Each propeller motor on our wall-climbing toy is pushed up into a tube from below, and something must hold it there. That is this part.

Datum: the tube's foot, on its axis, z up. The motor is 10 mm across and its end sits at z 0.5. The tube's bore is 10.6 mm at the foot. Two 1.4 x 5 mm screws go up into the tube at x ±7.2. Two 1.2 mm leads, 1.8 mm apart, leave the motor's end and turn off toward −y. They are already soldered on when this part is fitted.

The propeller pushes the motor down with 0.75 N, and a 2.5 m fall adds knocks. The motor sheds 4 W and gets to nearly 90 °C, so air must reach its end. The floor is at least 14 mm below the foot, and a door sill should not strike the motor itself. 200,000 a year, two per toy.

The cap stands against a motor near 90 °C, so I choose nylon, moulded.

A 0.8 mm flange with two ears takes the screws. From it a ring rises 0.5 mm into the tube and bears on the rim of the motor's end, which carries the propeller's push straight to the screws. The ring tapers from 10.2 to 9.8 mm, so it finds the bore by itself.

The middle is open, 5.2 mm across, for air. A slot 3.2 mm wide runs from there to the edge, so the soldered leads are laid in from the side instead of being threaded.

Four quarter-round legs stand 3.9 mm below the flange and take a knock before the motor does. Gaps of 3.6 mm between them let air in and the leads out. The legs are hollow, which keeps them light and their walls thin. At least 9 mm remains to the floor.

The model, in FreeCAD:

```python
"""Motor cap. An eared flange on four hollow legs, between which air reaches the motor's end.
Its spigot enters the tube and bears on that end; the leads are laid into the slot from the side."""

import FreeCAD as App
import Part
from FreeCAD import Vector
from math import atan2, degrees, radians, sqrt, tan

DRAFT = 0.6
SKIN = 0.65  # nylon walls of the rover
SMALL_CLEAR = 1.6
SMALL_BOSS = 3.0
POD_SCREW = 7.2
THRUST_D = 10
CAP_T, FOOT_R, FOOT_H, FOOT_GAP, FOOT_BORE_R = 0.8, 7.4, 3.9, 3.6, 2.6
CAP_SPIGOT, CAP_SLOT = 0.5, 3.2


def lean(height, angle=DRAFT):
    return height * tan(radians(angle))


def foot_leg(inset, z):
    """A section of one quarter-round leg, or with an inset the hollow in it."""
    up = Vector(0, 0, 1)
    side = FOOT_GAP / 2 + inset
    corner_r = 1 - inset
    # centres of the rounded corners
    near = side + corner_r
    far = sqrt((FOOT_R - inset - corner_r) ** 2 - near ** 2)
    angle = degrees(atan2(near, far))
    return Part.Wire([
        Part.makeLine(Vector(near, side, z), Vector(far, side, z)),
        Part.makeCircle(corner_r, Vector(far, near, z), up, -90, angle),
        Part.makeCircle(FOOT_R - inset, Vector(0, 0, z), up, angle, 90 - angle),
        Part.makeCircle(corner_r, Vector(near, far, z), up, 90 - angle, 180),
        Part.makeLine(Vector(side, far, z), Vector(side, near, z)),
        Part.makeCircle(corner_r, Vector(near, near, z), up, 180, 270),
    ])


# eared flange
ear_r = (SMALL_BOSS + 0.6) / 2
flange = Part.makeCylinder(FOOT_R + 0.1, CAP_T, Vector(0, 0, -CAP_T))
ears = [Part.makeBox(2 * POD_SCREW, 2 * ear_r, CAP_T, Vector(-POD_SCREW, -ear_r, -CAP_T))]
for x in (-POD_SCREW, POD_SCREW):
    ears.append(Part.makeCylinder(ear_r, CAP_T, Vector(x, 0, -CAP_T)))
flange = flange.multiFuse(ears).removeSplitter()

# hollow legs, the walls drafted on both sides
foot_z = -CAP_T - FOOT_H
leg = Part.makeLoft([foot_leg(0, foot_z), foot_leg(-lean(FOOT_H), -CAP_T)], True, True)
hollow = Part.makeLoft([foot_leg(SKIN, foot_z), foot_leg(SKIN + lean(FOOT_H), -CAP_T)], True, True)
leg = leg.cut(hollow)
legs = [leg.rotated(Vector(0, 0, 0), Vector(0, 0, 1), angle) for angle in (0, 90, 180, 270)]

# spigot
spigot = Part.makeCone(THRUST_D / 2 + 0.1, THRUST_D / 2 - 0.1, CAP_SPIGOT)
spigot = spigot.cut(Part.makeCylinder(THRUST_D / 2 - 0.8, CAP_SPIGOT))

cap = flange.multiFuse(legs + [spigot]).removeSplitter()

# bore, slot for the leads and screw holes
depth = CAP_T + CAP_SPIGOT
bore = Part.makeCylinder(FOOT_BORE_R, depth, Vector(0, 0, -CAP_T))
slot = Part.makeBox(CAP_SLOT, 2 * FOOT_R, depth, Vector(-CAP_SLOT / 2, -2 * FOOT_R, -CAP_T))
cap = cap.cut(bore.fuse(slot))
for x in (-POD_SCREW, POD_SCREW):
    cap = cap.cut(Part.makeCylinder(SMALL_CLEAR / 2, depth, Vector(x, 0, -CAP_T)))

result = cap.removeSplitter()
Part.show(result)
```
